This wheel turns the front of a toy robot's link track back along the floor. The datum is its axis and middle plane.

- The axis is 21.3 mm above the floor, and the track's hinges run 5.6 mm above the floor.
- Track: round bars of 3 mm at 12 mm pitch. Cheeks beside each bar leave 5.4 mm between them and reach 1.9 mm inside the hinge line.
- It turns on a fixed acetal cross axle, 4.8 mm across, with ribs 1.84 mm thick.
- Stops of 7.4 mm diameter stand on the axle at 4.1 mm each side of the middle plane.
- Load: 8.6 N across the axle, at up to 300 rpm.
- Indoor dust, no grease.
- The track has no tensioner, so its bars must not climb out.
- Needed: 200,000 a year.

The heights give a pitch radius of 21.3 - 5.6 = 15.7 mm. Eight bars at 12 mm pitch lie on 6 / sin 22.5° = 15.7 mm, so the wheel has eight notches.

Each notch has a round floor of 3.6 mm diameter for the 3 mm bar and widens to 4.7 mm at its mouth, and the teeth rise 0.9 mm past the pitch circle to keep the bars in. The toothed disc is 4.4 mm thick, with 0.5 mm to the cheeks on each side.

The bore is 5.05 mm at its middle and opens slightly to both faces for the mould, so a new wheel bears only on a narrow band at the middle. Carried there on one tip of the cross axle, over 0.5 mm of length, the load is 8.6 / (1.84 x 0.5) = 9.3 MPa, where ABS yields at some 40 MPa. The band widens as it wears; after 0.04 mm the whole hub bears, at 8.6 / (1.84 x 7.8) = 0.6 MPa. ABS takes that without a bearing, and acetal is a good partner for it.

The hub is 7.8 mm long and so has 0.2 mm to each stop. Between hub and rim I leave a 1.6 mm web, and the 23 mm rim stiffens it against side pushes. The mould parts through the middle.

CAD program (CadQuery, mm):

```python
"""Idler. It turns on its axle between two stops."""

import math
import cadquery as cq

M = 8  # the toy's grid
PLAY = 0.1  # hub and rim end this far inside one grid width, at each face
THICK = M - 2 * PLAY  # hub and rim, along the axis
RUNNING_HOLE = 5.05
DRAFT = 0.6
SKIN = 1.3
LINK_PITCH = 12
LINK_BAR = 3
IDLER_TEETH = 8
SPROCKET_DISC = 4.4
IDLER_RIM = 23
TOOTH_TIP = 0.9
LEAD_IN = 0.3
WEB = 1.6


def polar(r, angle):
    return r * math.cos(math.radians(angle)), r * math.sin(math.radians(angle))


def slab(d, half=THICK / 2):
    """A disc drafted both ways from the parting."""
    return cq.Workplane("XY").circle(d / 2).extrude(half, taper=DRAFT).mirror("XY", union=True)


def turned(*corners):
    """A profile of (radius, z), revolved, at both faces."""
    return (
        cq.Workplane("XZ")
        .polyline(corners)
        .close()
        .revolve(360, (0, 0, 0), (0, 1, 0))
        .mirror("XY", union=True)
    )


def lean(depth, angle=DRAFT):
    return depth * math.tan(math.radians(angle))


def notched_disc(teeth):
    """A notch for each link's bar, one of them on +x."""
    r, notch = LINK_PITCH / 2 / math.sin(math.pi / teeth), LINK_BAR / 2 + 0.3
    places = [
        cq.Location(cq.Vector(*polar(r, a), 0), cq.Vector(0, 0, 1), a)
        for a in (i * 360 / teeth for i in range(teeth))
    ]
    mouth = [polar(notch, -115), (2, -3), (2, 3), polar(notch, 115), polar(notch, -115)]
    outline = (
        cq.Sketch()
        .circle(r + TOOTH_TIP)
        .push(places)
        .circle(notch, mode="s")
        .polygon(mouth, mode="s")
        .reset()
    )
    return (
        cq.Workplane("XY")
        .placeSketch(outline)
        .extrude(SPROCKET_DISC / 2, taper=DRAFT)
        .mirror("XY", union=True)
    )


top = THICK / 2
pocket = IDLER_RIM / 2 - SKIN
bore = RUNNING_HOLE / 2

result = (
    notched_disc(IDLER_TEETH)
    .union(slab(IDLER_RIM))
    .cut(turned((0, WEB / 2), (pocket - lean(top - WEB / 2), WEB / 2), (pocket, top), (0, top)))
    .union(slab(M + 0.4))
    .cut(turned((0, 0), (bore, 0), (bore + lean(top), top), (0, top)))
    .cut(turned((0, top), (bore + LEAD_IN, top), (bore, top - LEAD_IN), (0, top - LEAD_IN)))
)
```
